A crawler's camera cradle hangs between swinging arms. This part is the fixed journal for one rear arm at the cradle.

Distances run outward from the crawler's middle plane.
- Cradle side face at 30, with a 10 mm seat 16.5 mm deep and an M5 thread at its bottom.
- Arm: 6 mm thick, from 47.5 to 53.5. Its plastic bush has an 8 mm bore and a 1 mm flange on the inner side. Soaked and warm, the bore shrinks by up to 0.04 mm.
- The arm must swing 66° freely, with about 0.5 mm of end play, and be removable from outside. A 15 mm washer retains it.
- Another arm passes between 36.5 and 44.5, with its edge 10 mm from this axis.
- Load: 300 N across the axis at the bush.
- Sewage and grit. Make 240 a year.

The bush stands almost 20 mm out from the cradle, so the joint has to resist bending. I use a sleeve of martensitic stainless, turned in one piece, with a 5.5 mm bore for a long M5 screw into the cradle's thread.

A 9.98 mm spigot, 16 mm long, carries the side load in the seat. A 15 mm flange, 2.4 mm thick, is clamped on the cradle's face. Even if the flange took nothing, the spigot would see 300 × 19.3 mm / 89 mm³ = 65 MPa.

From the flange a 12 mm collar runs out to 46.4, 0.1 mm short of the bush's flange. Its 6 mm radius passes the neighbouring arm with 4 mm to spare.

The journal is 7.94 mm, so 0.02 mm of play remains when the bush has shrunk. It ends at 54, half a millimetre beyond the arm. The screw's washer therefore clamps the sleeve and leaves the arm free.

The part in OpenSCAD (millimetres):

```openscad
// Top pivot.

$fn = 96;

CLEAR_5 = 5.5;  // ISO 273 medium
LEAD = 0.4;  // lead-in of seats and shaft ends
EDGE = 0.3;
SIDE_PLAY = 0.1;
GUIDE_ARM_X = 47.5;
GUIDE_ARM_T = 6;
PIVOT_D = 8;
ARM_SPACER_D = 12;
PIVOT_PLAY = 0.06;  // off the journal, so that the bush runs free when it is soaked and warm
PIVOT_FLANGE_D = 15;
PIVOT_FLANGE_T = 2.4;
ARM_PLAY = 0.5;
CRADLE_SPIGOT_D = 10;
TOP_SPIGOT_L = 16;
GUIDE_END_X = GUIDE_ARM_X + GUIDE_ARM_T + ARM_PLAY;
CRADLE_X = 30;

face = CRADLE_X;
flange = PIVOT_FLANGE_D;
end = GUIDE_END_X;

thick = PIVOT_FLANGE_T;
journal = PIVOT_D - PIVOT_PLAY;
shank = CRADLE_SPIGOT_D - 0.02;
shoulder = GUIDE_ARM_X - 1 - SIDE_PLAY;
bottom = face - TOP_SPIGOT_L;

// Turned shape, from the (diameter, z) corners of its half section.
module turned(points) {
    rotate_extrude()
        polygon([for (p = points) [p[0] / 2, p[1]]]);
}

turned([
    // spigot
    [shank - 2 * LEAD, bottom],
    [shank, bottom + LEAD],
    [shank, face],
    // flange
    [flange, face],
    [flange, face + thick - EDGE],
    [flange - 2 * EDGE, face + thick],
    // collar
    [ARM_SPACER_D, face + thick],
    [ARM_SPACER_D, shoulder - EDGE],
    [ARM_SPACER_D - 2 * EDGE, shoulder],
    // journal
    [journal, shoulder],
    [journal, end - EDGE],
    [journal - 2 * EDGE, end],
    // bore
    [CLEAR_5, end],
    [CLEAR_5, bottom]
]);
```
